On the undriven side of a camera cage, this arm carries the tilt pivot. z runs outward from the cage's side face along the tilt axis, y back toward the supporting beam, and x is across.

- Bearing: 12 x 21 x 5 mm, from z = 19 to 24. Its shaft has a 14.5 mm shoulder up to z = 19, and a 24 mm body that ends at z = 16.
- Beam: its end face lies at z = 17, from y = 160 to 199, and is 28 mm high. It has M4 threads at x = ±8.5, y = 173.5 and 190.5.
- A cover, 25.6 x 126 x 1 mm, lies flush in the inner side, centred on y = 96. Its 2.5 mm screws are at (-8, 37) and (8, 155).
- A landing loads the pivot with 115 N across the arm.
- Low mass matters, since a motor must turn it.
- 40 a year.

The arm is a bar milled from 6061, 28 mm high to match the beam and 20 mm thick, with a round end about the pivot.

Mass drives the rest. A channel 23 mm wide, 108 long and 18.5 deep takes out about 120 g and leaves sides of 2.5 mm and an outer wall of 1.5 mm. Even so, 115 N at 150 mm, where the channel ends, gives only 14 MPa. The cover lies in a 1 mm recess over it.

The bearing's seat is bored from outside, 18 mm deep, so that the bearing sits close to the cage and its shaft stays short. A 2 mm lip with an 18 mm hole stops it and clears the shaft's shoulder.

Four screws enter from outside through 4.5 mm holes. Their heads sink into 5 mm counterbores.

The part in CadQuery (millimetres):

```python
"""Idler arm."""

import cadquery as cq

PITCH = {2.5: 0.45, 3: 0.5, 4: 0.7, 6: 1.0, 7: 0.75, 8: 1.0}
CLEAR = {2.5: 2.9, 3: 3.4, 4: 4.5}
CAP_SEAT_D, CAP_SEAT_DEEP = 7.6, 5  # counterbore for an M4 cap screw
BOND = 0.03  # play of a bonded or piloted round seat
DEEP_CORNER_R = 5.2
LEAD_IN = 0.5  # chamfer at the mouth of a seat
BEARING_6801 = (12, 21, 5)
DRUM_L = 28
CAP_THREAD = 5.5
FRONT_BEARING_Z = -DRUM_L
OUTPUT_Z = FRONT_BEARING_Z - 1
ROLL_Y = 203
TILT_Y = -25
BEAM_L = 276
BEAM_PLATE_T = 3
BEAM_Y = ROLL_Y + OUTPUT_Z - BEAM_PLATE_T
BEAM_END_HOLES = [(y, z) for y in (-22.5, -5.5) for z in (-8.5, 8.5)]
POST_X = 111
GRIP_SIZE = (30, 62, 10)
HUB_FACE_X = POST_X + GRIP_SIZE[2]  # the side arms' z counts outward from here
SIDE_IN, SIDE_T, SIDE_H, SIDE_L = BEAM_L / 2 - HUB_FACE_X, 20, 28, BEAM_Y + BEAM_PLATE_T - TILT_Y
SIDE_HOLES = [(z, BEAM_Y + y - TILT_Y) for y, z in BEAM_END_HOLES]
CHANNEL, CHANNEL_Y, SIDE_LID, LID_T = (23, 108, 18.5), 96, (25.6, 126), 1
LID_HOLES = [(-8, -59), (8, 59)]
IDLER_BEARING_Z = SIDE_IN + 2
IDLER_LIP_D = 18


def tapped(d, depth):
    """A blind thread, drilled three pitches deeper."""
    core = round(d - PITCH[d], 2)
    drill_depth = depth + 3 * PITCH[d]
    return (
        cq.Workplane("XZ")
        .polyline([
            (0, 0),
            (d / 2, 0),
            (d / 2, depth),
            (core / 2, depth),
            (core / 2, drill_depth),
            (0, drill_depth + 0.3 * core),
        ])
        .close()
        .revolve(360, (0, 0, 0), (0, 1, 0))
    )


def side_arm_features(arm):
    """What both side arms have: the channel with the seat of its lid, and four screws into the beam."""
    arm = arm.cut(rounded_at(CHANNEL_Y, *CHANNEL[:2], DEEP_CORNER_R, CHANNEL[2]))
    arm = arm.cut(rounded_at(CHANNEL_Y, SIDE_LID[0] + 0.2, SIDE_LID[1] + 0.2, DEEP_CORNER_R, LID_T))
    for x, y in LID_HOLES:
        arm = arm.cut(tapped(2.5, CAP_THREAD).translate((x, CHANNEL_Y + y, SIDE_IN + LID_T)))
    return (
        arm.copyWorkplane(cq.Workplane("XY", origin=(0, 0, SIDE_IN + SIDE_T)))
        .pushPoints(SIDE_HOLES)
        .cboreHole(CLEAR[4], CAP_SEAT_D, CAP_SEAT_DEEP)
    )


def rounded_at(y, width, length, radius, depth):
    return (
        cq.Workplane("XY", origin=(0, y, SIDE_IN))
        .rect(width, length)
        .extrude(depth)
        .edges("|Z")
        .fillet(radius)
    )


arm = (
    cq.Workplane("XY", origin=(0, 0, SIDE_IN))
    .moveTo(-SIDE_H / 2, 0)
    .threePointArc((0, -SIDE_H / 2), (SIDE_H / 2, 0))
    .lineTo(SIDE_H / 2, SIDE_L)
    .lineTo(-SIDE_H / 2, SIDE_L)
    .close()
    .extrude(SIDE_T)
)
arm = (
    arm.copyWorkplane(cq.Workplane("XY", origin=(0, 0, SIDE_IN + SIDE_T)))
    .cboreHole(IDLER_LIP_D, BEARING_6801[1] + BOND, SIDE_IN + SIDE_T - IDLER_BEARING_Z)
)
arm = (
    arm.faces(">Z")
    .edges("%CIRCLE")
    .edges(cq.selectors.RadiusNthSelector(0))
    .chamfer(LEAD_IN)
)

result = side_arm_features(arm)
```
